Two arms of a pool cleaner rock on pins that point at each other across the middle of the machine. A saddle holds the pins from below. Please design the cap that closes it from above.

Measure from the pins' common axis, at mid-width. The pins end at x = ±17, 7.5 mm across, and taper up to 7.8 mm at x = ±29, where the saddle ends. The saddle's top is flat at axis height. It has a central hole for a 2.9 mm screw, whose washer is 9 mm across, and two holes of 3.2 mm, 2.5 mm deep, at x = ±10. A boss stands 7.3 mm in front of the axis, within 8 mm of the middle. Above there is 20 mm of room.

The pins rock 2.2 degrees each way, 500 times a minute, in sandy water without grease. A jam pushes each one fore and aft with 31 N. The arms must not drift inward. We need 50,000 a year.

Constant rocking in water without grease suggests acetal, moulded with its parting on the pins' axis.

The cap is a flat bridge, 2.4 mm thick, with a half-round seat at each end. The seats are bored 8.02 mm, which leaves 0.25 mm of play at the pins' thick end and more at their tips. Each is 12.3 mm long, and the pin lies in 12 mm of it. Against a fore-and-aft push the cap has only the upper half of the bore's side, 4 mm high, so 31 N makes 31 / (4 × 12) = 0.65 MPa, before the saddle takes its share. That is still little for acetal.

A wall closes the inner end of each seat at x = 16.5, half a millimetre from the pin's end. It stops the arms from drifting inward.

The bridge is 11.2 mm wide: enough for the 9 mm washer, and it leaves 1.7 mm to the boss in front. One screw holds it. Two tapered pegs, 3 mm at the root and 2.2 mm long, drop into the saddle's holes, so the halves of the seats line up and the screw isn't loaded sideways.

The part in CadQuery (millimetres):

```python
"""Keeper."""

import math
import cadquery as cq

FINE_DRAFT = 0.55
THIN_WALL = 2.4
PLAY = 0.25
SMALL_CLEAR_D = 3.2
ARM_X = 41
ARM_PIN_D = 8
ARM_PIN_END = 17
SADDLE_HALF = 29
SADDLE_DOWEL_X = 10


def tan(degrees):
    return math.tan(math.radians(degrees))


def lean(height, draft):
    return abs(height) * tan(draft)


SADDLE_BORE = ARM_PIN_D - 2 * lean(ARM_X - SADDLE_HALF, FINE_DRAFT) + PLAY


def half_bearings():
    """Half of the two seats for the arms' inner pins; they rise from the pins' axis."""
    inner = ARM_PIN_END - THIN_WALL
    drafted = (
        cq.Workplane("XZ")
        .polyline([
            (inner - lean(10, 2), 0),
            (SADDLE_HALF, 0),
            (SADDLE_HALF - lean(10, 1), 10),
            (inner, 10),
        ])
        .close()
        .extrude(10, both=True)
    )
    bore = (
        cq.Workplane("XY")
        .polyline([
            (ARM_PIN_END - 0.5, 0),
            (ARM_PIN_END - 0.3, SADDLE_BORE / 2),
            (SADDLE_HALF + 1, SADDLE_BORE / 2),
            (SADDLE_HALF + 1, 0),
        ])
        .close()
        .revolve(360, (0, 0, 0), (1, 0, 0))
    )
    start = ARM_PIN_END - 0.5 - THIN_WALL
    seat = (
        cq.Workplane("YZ", origin=(start, 0, 0))
        .circle(SADDLE_BORE / 2 + THIN_WALL)
        .extrude(SADDLE_HALF + 1 - start)
        .intersect(drafted)
        .cut(bore)
    )
    return seat.union(seat.mirror("YZ"))


dowels = (
    cq.Workplane("XY")
    .workplane(invert=True)
    .pushPoints([(SADDLE_DOWEL_X, 0), (-SADDLE_DOWEL_X, 0)])
    .circle(3 / 2)
    .extrude(2.2, taper=5)
)

keeper = (
    cq.Workplane("XY")
    .box(2 * (ARM_PIN_END - 1), 2 * 5.6, THIN_WALL, centered=(True, True, False))
    .faces(">Z")
    .workplane()
    .hole(SMALL_CLEAR_D)
    .union(half_bearings())
    .union(dowels)
)

result = keeper
```
